- Eight of these per module, 800,000 a year, hold a fan in its plastic carrier so that the two never touch.
- Datum: the fan's face.
- Fan side: a 4.4 mm hole through a flange 3.0 thick.
- Carrier side: a flat wall 4.0 from the datum, and a peg on the hole's axis, 3.0 across at the wall and 2.87 at its tip, which ends 0.5 beyond the flange's far side.
- Beyond the peg's tip the space belongs to other parts.
- It must press lightly on both faces at all times, to take up play, and keep the fan from shifting sideways.
- The rotor's remaining unbalance turns at 5,500 rpm with about 0.4 N.
- Warm, moving air to 60 °C for five years.
- Fitted by hand: pushed into the fan first, then the peg enters.

Vibration has to cross rubber on every path, so one piece must line the hole and also fill the gap. That gives a bush with a shoulder.

EPDM of 50 Shore A stands years of warm air. The shoulder is 6.5 across and 4.6 long. Squeezed to 4.0 it gives up 13% of its length, enough to keep pressing when the walls yield a little.

The shank is 4.5 across for a 4.4 hole, so it stays put while the carrier is closed. It ends level with the peg's tip at 3.5, and its last 0.6 tapers to find the hole. The bore of 2.8 grips the peg, so there is no play sideways.

It is moulded in rubber and parted at the shoulder, where the flash does no harm. The plain turned shape suits a tool with many cavities, which this number calls for.

The part in CadQuery (millimetres):

```python
"""Mount. Rubber bush between the carrier's peg and the fan's hole, before it is squeezed; z = 0 lies on the fan's face."""

import cadquery as cq

DEPTH = 50
WALL = 2
PEG_D = 3
MOUNT_D = 6.5
MOUNT_SQUEEZE = 0.6
FAN_T = 38
HOLE_D = 4.4
STAND_OFF = (DEPTH - FAN_T) / 2 - WALL  # from the carrier's wall to the fan
FLANGE = 3.5

bore, tight, high = PEG_D / 2 - 0.1, HOLE_D / 2 + 0.05, STAND_OFF + MOUNT_SQUEEZE

result = (
    cq.Workplane("XZ")
    .polyline(
        [
            (bore, -high),
            (MOUNT_D / 2, -high),
            (MOUNT_D / 2, 0),
            (tight, 0),
            (tight, FLANGE - 0.6),
            (tight - 0.3, FLANGE),
            (bore, FLANGE),
        ]
    )
    .close()
    .revolve(360, (0, 0, 0), (0, 1, 0))
)
```
